- One of two folding blades of a drone's lifting propeller, turning anticlockwise seen from above.
- The propeller lifts 44 N in hover at about 4,100 rpm and 91 N at 5,670. Hover power should be as low as possible.
- The next rotor's shaft stands 702 mm away.
- The blade pivots 26 mm from the shaft, in a gap of 10.2 mm between washers, on a bronze bush 10 across and 10 long that is pressed into it.
- It swings 117 degrees each way, until it meets a 6.4 mm post 15.5 mm from the pivot.
- Blades are weighed and matched in pairs.
- 0 to 45 °C, rain and farm chemicals.
- 7,200 a year. The shop has no carbon-filled plastics.

Low hover power asks for a large disc. I set the tip at 292 mm from the shaft, which leaves 118 mm to the next rotor's disc. The chord is widest near the root, about 50 mm, and narrows to the tip, while the pitch falls from about 16 to 7 degrees as the speed rises.

At 7,200 a year it is injection moulded, parted along its edges. Glass-filled nylon is stiff, and the shop has no carbon-filled grade. The trailing edge is 0.9 thick so that it fills.

At about 40 g the blade pulls 0.040 x 0.117 x 594² = 1.65 kN. The eye is 22 across and 10.2 thick, which leaves 122 mm² beside the bush: 13.5 MPa on average, and several times that at the hole's edge. A warm spin test must prove it. The eye still clears the post by 1.3 mm.

A tapered tongue leads the pull into the blade. Three slots from below core the root and leave a 3.6 mm skin, to limit sink marks.

CAD program (build123d, mm):

```python
"""Anticlockwise blade."""

import functools
import math
from build123d import *

DRAFT = 1  # mouldings
BLADE_BUSH = (10, 6.03, 10)  # ISO 4379, pressed into the blade
HUB_TOP = 47
PIVOT_X = 26
STRAP_Z = 59
WASHER, FRICTION_WASHER = (18, 6.2, 0.5), (12, 6.2, 0.2, 0.8)  # outside, bore, thickness; the wave washer's fitted height, 1.5 when free
ROOT_EYE = 22
ROOT_TONGUE = ((11, 10.9), (34, 3.5))  # its place and half width where it begins to taper, and where it ends
ROOT_SLOTS, ROOT_SLOT, ROOT_SKIN = ((4.5, -5.8), (7.5, 0), (4.5, 5.8)), (28, 2), 3.6  # the root is cored from below: start and y; end and width; what stays over them
BLADE_ROWS = (  # radius, leading edge, trailing edge, pitch angle, thickness
    (28, 8, -8, 0, 7.4), (35, 10, -10.5, 3, 7.2), (42, 12, -16, 9, 6.5), (51, 14, -27, 14, 5.5), (64, 16, -34, 16, 4.6), (90, 17, -33, 15.5, 4.1), (130, 16, -27, 14, 3.7),
    (170, 14, -22, 12, 3.2), (210, 12, -17.5, 10, 2.7), (250, 10, -13.5, 8.5, 2.2), (278, 8.5, -11, 7.5, 1.8), (287, 7, -9, 7, 1.6), (292, 3, -4, 7, 1.3))
BLADE_EDGE = 0.9  # the trailing edge


def tan(angle):
    return math.tan(math.radians(angle))


def inset(outline, by):
    """An anticlockwise outline with every side moved inward."""
    corners = []
    for before, corner, after in zip(outline[-1:] + outline[:-1], outline, outline[1:] + outline[:1]):
        a, b = (Vector(corner) - Vector(before)).normalized(), (Vector(after) - Vector(corner)).normalized()
        shift = Vector(-a.Y - b.Y, a.X + b.X) * (by / (1 + a.dot(b)))
        corners.append((corner[0] + shift.X, corner[1] + shift.Y))
    return corners


def stack(*levels):
    """A solid with flat sides through (outline, z) levels."""
    rings = [[(x, y, z) for x, y in outline] for outline, z in levels]
    sides = [[a[k - 1], a[k], b[k], b[k - 1]] for a, b in zip(rings, rings[1:]) for k in range(len(a))]
    return Solid(Shell([Face(Wire.make_polygon(corners)) for corners in (rings[0], rings[-1], *sides)])).fix()


def prism(outline, z0, z1, draft=0):
    """An anticlockwise outline drawn from z0 to z1, narrowing by the draft."""
    return stack((outline, z0), (inset(outline, abs(z1 - z0) * tan(draft)), z1))


def block(x0, x1, y0, y1, z0, z1, draft=0):
    return prism([(x0, y0), (x1, y0), (x1, y1), (x0, y1)], z0, z1, draft)


def turned(profile, axis=Axis.Z):
    """A profile of (radius, place along the axis), revolved about Z or X."""
    points = [(r, 0, h) if axis == Axis.Z else (h, 0, r) for r, h in profile]
    return Solid.revolve(Face(Wire.make_polygon(points)), 360, axis)


def raised(sketch, z0, z1, draft=0):
    """A sketch drawn from z0 to z1, narrowing by the draft."""
    face = sketch.face() if (sketch.face().normal_at().Z > 0) == (z1 > z0) else -sketch.face()
    face, way = face.moved(Location((0, 0, z0))), (0, 0, z1 - z0)
    return Solid.extrude_taper(face, way, draft) if draft else Solid.extrude(face, way)


def stadium(length, width, turn=0):
    with BuildSketch() as sketch:
        SlotOverall(length, width, rotation=turn)
    return sketch.sketch


def facet(a, b, c, inside=(0, 0, 0)):
    """The plane through three corners, facing away from a point inside."""
    normal = (Vector(b) - Vector(a)).cross(Vector(c) - Vector(a))
    return Plane(a, z_dir=normal if normal.dot(Vector(a) - Vector(inside)) > 0 else -normal)


def both_ways(sketch, half, draft=DRAFT):
    """A sketch drawn to each side of the parting."""
    return raised(sketch, 0, half, draft) + raised(sketch, 0, -half, draft)


def waisted(d, half, draft=0.5, at=(0, 0)):
    """A bore that both halves of a mould form, narrowest at the parting."""
    wide = d / 2 + half * tan(draft)
    return turned([(0, -half), (wide, -half), (d / 2, 0), (wide, half), (0, half)]).moved(Location((*at, 0)))


EYE = STRAP_Z - HUB_TOP - 2 * WASHER[2] - FRICTION_WASHER[3]  # the root's thickness


def blade_rows():
    """The rows at even steps, closer at root and tip."""
    radii = [*range(28, 70, 6), *range(70, 270, 22), 278, 283, 287, 290, 292]
    def value(r, k):
        def line(x):
            a, b = next(((a, b) for a, b in zip(BLADE_ROWS, BLADE_ROWS[1:]) if x <= b[0]), BLADE_ROWS[-2:])
            return a[k] + (b[k] - a[k]) * (x - a[0]) / (b[0] - a[0])
        step = min(3, r - radii[0], radii[-1] - r)
        return (line(r - step) + 2 * line(r) + line(r + step)) / 4
    return [(r, *(value(r, k) for k in range(1, 5))) for r in radii]


def mean_line(r, lead, trail, angle, t, hand=1):
    """The middle of a section, at a share t of its chord."""
    y = lead + (trail - lead) * t
    return Vector(r - PIVOT_X, hand * y, y * tan(angle) + angle / 3.2 * t * (1 - t))


def aerofoil(r, lead, trail, angle, thick):
    def point(t, side):
        half = (thick - BLADE_EDGE * 0.35) * 1.3 * t**0.5 * (1 - t) + BLADE_EDGE / 2 * t**0.5
        return mean_line(r, lead, trail, angle, t) + Vector(0, 0, side * half)
    shares = (0, 0.03, 0.12, 0.3, 0.5, 0.75, 1)
    skins = [Edge.make_spline([point(t, side) for t in shares], parameters=[t**0.5 for t in shares]) for side in (1, -1)]
    return Wire([*skins, Edge.make_line(point(1, 1), point(1, -1))])


@functools.cache
def solid_blade():
    """An anticlockwise blade along +x from its pivot. Its eye runs out into the blade as a tapered tongue."""
    half, r, ((start, wide), (end, narrow)) = EYE / 2, ROOT_EYE / 2, ROOT_TONGUE
    with BuildPart() as root:
        with BuildSketch(mode=Mode.PRIVATE) as eye:
            with BuildLine():
                Polyline((0, -r), (start, -wide), (end, -narrow), (end, narrow), (start, wide), (0, r))
                ThreePointArc((0, r), (-r, 0), (0, -r))
            make_face()
        add(both_ways(eye.sketch, half, 2))
        for z0, z1 in ((half, 2), (-half, -0.2)):
            split(bisect_by=facet((start, 0, z0), (start, 5, z0), (end, 0, z1)), keep=Keep.BOTTOM)
    with BuildPart() as blade:
        add(Solid.make_loft([aerofoil(*row) for row in blade_rows()]))
        add(root.part)
        add(block(-r, 1 - r, -1.6, 1.6, -2.1, 2.1))  # the gate's land
    return blade.part


def root_slots():
    """Their floors run under the blade's back, at an even skin."""
    (end, width), slots = ROOT_SLOT, []
    for start, y in ROOT_SLOTS:
        near, far = (Vector(x, y, solid_blade().find_intersection_points(Axis((x, y, 20), DOWN))[0][0].Z - ROOT_SKIN) for x in (ROOT_TONGUE[0][0], end))
        slot = raised(stadium(end - start, width), -EYE / 2 - 1, near.Z, DRAFT).moved(Pos((start + end) / 2, y))
        slots.append(slot.split(facet(near, near + Vector(0, 1), far, (start, y, -9)), Keep.BOTTOM))
    return slots


DOWN = (0, 0, -1)

with BuildPart() as blade:
    add(solid_blade())
    add([waisted(BLADE_BUSH[0] - 0.04, EYE / 2), *root_slots()], mode=Mode.SUBTRACT)

result = blade.part
```
